This is the roof of a floor-standing electronics cabinet, and a monitor may load it with 250 N anywhere. Measured from the front left outer corner, the cabinet is 381 mm wide and 820 mm deep, less a rear left recess 88 mm wide that starts 435 mm back. Walls of 2 mm sheet end under the roof, flush with its edge, and their corners have a 4 mm outside radius, but 2 mm in the inner corner of the recess. At the front left corner, and at the rear one beside the recess, the front and rear walls lap inside the left wall, so their rounded corners stand 2 mm in from the roof's edge. The right side is open from 20 to 800 mm back. A removable panel closes it, flush with the roof's edge, with its upper edge 23 mm below the roof's upper face. Inside, two uprights 254 mm back and a bulkhead 437 mm back also reach the roof. A 2 mm steel angle, the lock rail, is welded under the roof along the open side, from 25 to 795 mm back; its upright leg stands 18 mm in from the roof's edge and reaches 67 mm down. It is wiped with diluted isopropanol; 150 are needed a year.

The roof has to close the cabinet and stay stiff along the side that has no wall. I cut it from 2 mm DC01 steel by laser, fold one edge, weld it to the walls and powder coat it.

Behind the bulkhead the roof has a free field of about 380 x 289 mm. With 250 N at its centre and edges free to turn, I estimate 2 mm of sag. In front, where only the two uprights break up a field of about 430 x 377 mm, it may come near 3 mm. Sheet of 1.5 mm would sag 2.4 times as much, since stiffness goes with the cube of thickness.

Along the open side the edge folds down 20 mm over a length of 779 mm. That stiffens it together with the lock rail, so the estimates above can count this side as supported, and leaves a 3 mm gap above the panel for weld distortion and coating. The fold ends 0.5 mm short of the wall edge at each end, since one that filled the 780 mm between them would have no play and might jam when the roof is lowered on. Relief slots 2 mm wide, 6 mm into the sheet, end the bend cleanly where the flat edge continues. The plan corners have a 4 mm radius to match the bent walls. In the inner corner of the recess the wall has only 2 mm, and so has the roof, as with 4 mm it would stand out 0.8 mm there. So the welds can be ground flush, except at the two lapped corners: there the roof stands out by up to 2 mm, and the weld stays as a small fillet under its edge.

CAD program (OpenSCAD, mm):

```openscad
// Top. The origin is on the floor, under the front left outer corner; the upper face is at z = HEIGHT.

$fn = 96;

T = 2;  // thickness
R = 2;  // inner bend radius
BEND = R + T;
WIDTH = 381;
DEPTH = 820;
HEIGHT = 813;
STEP_X = 88;
STEP_Y = 435;
RIM = 20;
PLAY = 0.5;  // between each end of the fold and the wall's edge
FOLD_L = DEPTH - 2 * (RIM + PLAY);
eps = 0.01;

// Points of an arc about the centre of the bend, from angle a to angle b.
function arc(r, a, b, n = $fn / 4) =
    [for (i = [0 : n]) let (t = a + (b - a) * i / n) [r * cos(t) - BEND, r * sin(t) - BEND]];

// The section of a bent sheet, with its outer corner at the origin.
module section() {
    polygon(concat(
        [[-BEND - T, 0]],
        arc(BEND, 90, 0),
        [[0, -RIM], [-T, -RIM]],
        arc(R, 0, 90),
        [[-BEND - T, -T]]
    ));
}

module slot(length, width) {
    hull()
        for (side = [-1, 1])
            translate([side * (length - width) / 2, 0])
                circle(d = width);
}

module plan() {
    difference() {
        // radius BEND at the outer corners, R in the inner corner of the recess
        offset(r = BEND) offset(r = -BEND - R) offset(delta = R)
            polygon([[0, 0], [WIDTH, 0], [WIDTH, DEPTH], [STEP_X, DEPTH], [STEP_X, STEP_Y], [0, STEP_Y]]);
        translate([WIDTH, DEPTH / 2]) {
            square([2 * BEND, FOLD_L + eps], center = true);
            for (side = [-1, 1])  // bend reliefs
                translate([0, side * (FOLD_L + T) / 2])
                    slot(2 * (BEND + T), T);
        }
    }
}

union() {
    translate([0, 0, HEIGHT - T])
        linear_extrude(T)
            plan();
    translate([WIDTH, (DEPTH + FOLD_L) / 2, HEIGHT])
        rotate([90, 0, 0])
            linear_extrude(FOLD_L)
                section();
}
```
